A small amplifier board stands in a shallow housing behind the tower of a prosthetic foot and needs a lid against dust, sweat and knocks from behind; 30 are wanted a year. From the middle of the housing's lower edge, its back is 43 mm wide and 46 high, open over the middle 32 mm from 2 to 43 mm up, with pilots for 2.2 mm tapping screws 18.5 mm each side at heights of 4.5 and 34 mm, and a connector plate closes off the space above 46 mm. The heads of the board's three screws, 4.2 mm across, stand 0.5 mm out of the opening at a height of 6.5 mm in the middle and of 38.5 mm, 12 mm each side.

The lid cannot be a plain flat sheet, because the board's screw heads stand out of the housing. It is 3 mm thick, with a 2 mm hollow that clears them by 1.5 mm and leaves a 1 mm floor.

The hollow is 32 mm wide and reaches from 3 to 43 mm up, past all three heads. Round it runs a full-thickness rim, 5.5 mm wide at the sides, where the four screws pass through 2.6 mm holes.

It is milled from 6061-T6. Metal keeps so thin a floor stiff against knocks, and a small run needs no tool.

The outline follows the housing but stops 0.2 mm short of the connector plate, so the lid can be taken off without loosening the plate.

The model, in CadQuery:

```python
"""Board cover, drawn with y up and the housing's lower edge at y = 85; the face that lies on the housing is at z = 0."""

import cadquery as cq

TOWER_TOP = 131
BOX_BOTTOM = 85
BOX_Y = 21.5
BOX_ROOM_Y = 16
BOX_SCREW_Y = 18.5
COVER_SCREWS_Z = (89.5, 119)
COVER_T = 3
COVER_RIM, COVER_POCKET = 3, 2  # hollow over the board
TAPPING_FREE = 2.6
SIDES = (-1, 1)

COVER_SCREWS = [(s * BOX_SCREW_Y, z) for s in SIDES for z in COVER_SCREWS_Z]

pocket = (
    cq.Workplane("XY", origin=(0, BOX_BOTTOM + COVER_RIM, 0))
    .box(2 * BOX_ROOM_Y, TOWER_TOP - BOX_BOTTOM - 2 * COVER_RIM, COVER_POCKET, centered=(True, False, False))
    .edges("|Z")
    .fillet(3.2)
)

cover = (
    cq.Workplane("XY", origin=(0, BOX_BOTTOM, 0))
    .box(2 * BOX_Y, TOWER_TOP - 0.2 - BOX_BOTTOM, COVER_T, centered=(True, False, False))
    .edges("|Z and <Y")
    .fillet(2)
    .edges("|Z and >Y")
    .fillet(1)
    .cut(pocket)
    .faces(">Z")
    .workplane(origin=(0, 0, 0))
    .pushPoints(COVER_SCREWS)
    .hole(TAPPING_FREE)
)

result = cover
```
